Under a drone's deck hangs a plate with a camera or other instrument, up to 2.5 kg. Four posts carry it, and the user changes it by hand in the field. 480 posts a year.

- Distance from the deck's underside to the plate's top: 71.
- Deck: 1.52 thick, fixed by an M4 × 8 screw from above.
- Plate: held by a captive M4 hand screw from below. Its thread lies between 5.7 and 11.7 above the plate's top; below that is a 2.8 neck. The plate's holes are tapped M4, which keeps the screw captive, so its thread must be out of the plate before it enters the post's.
- The post passes a corner of the pod's floor opening with a 5 mm radius, concentric with it, and must not touch.
- Load: 18.5 N of pull each, at 3 g.
- The hand screw must turn freely until it reaches its thread, and must not bottom.

At 18.5 N strength hardly matters. The post has to be light, straight and exact in length, so it is turned from 7.94 mm 6061-T6 rod used at its stock diameter. That clears the 5 mm corner by 1 mm and leaves about 2 mm of wall round an M4 thread.

The top has 8 mm of M4 thread, drilled to 10.5 mm. The deck screw reaches 6.5 mm into it.

The foot is made for the captive screw. Its first 6.2 mm is opened to 4.5 mm, so the screw's short thread enters freely and lines the plate up before it bites. Being 6 mm long, it has then left the plate's thread by 0.2 mm and can draw the plate tight. The post's thread runs from 6.2 to 13.5 mm. With the plate tight, that gives 5.5 mm of engagement, well over one diameter. The drilling continues to 16 mm, so the screw's tip at 11.7 mm never bottoms.

Both ends have 0.3 mm chamfers.

The part in build123d (millimetres):

```python
"""Payload post. z = 0 is its foot, where a relief lets the hand screw's thread run free."""

from build123d import *

M4_CLEAR = 4.5
M4_TAP = 3.3
POST_D = 7.938
POST_L = 71
POST_THREAD, POST_DRILL, POST_RELIEF = (8, 13.5), (10.5, 16), 6.2  # top and bottom


def turned(*profile):
    """A solid of revolution about z from (radius, z) corners."""
    with BuildPart() as part:
        with BuildSketch(Plane.XZ):
            Polygon(*profile, align=None)
        revolve(axis=Axis.Z)
    return part.part


r, core, relief = POST_D / 2, M4_TAP / 2, M4_CLEAR / 2
(top, foot), (top_drill, foot_drill) = POST_THREAD, POST_DRILL

result = turned((relief, 0), (r - 0.3, 0), (r, 0.3), (r, POST_L - 0.3), (r - 0.3, POST_L), (2, POST_L), (2, POST_L - top), (core, POST_L - top),
              (core, POST_L - top_drill), (0, POST_L - top_drill - 1), (0, foot_drill + 1), (core, foot_drill), (core, foot), (2, foot),
              (2, POST_RELIEF), (relief, POST_RELIEF))
```
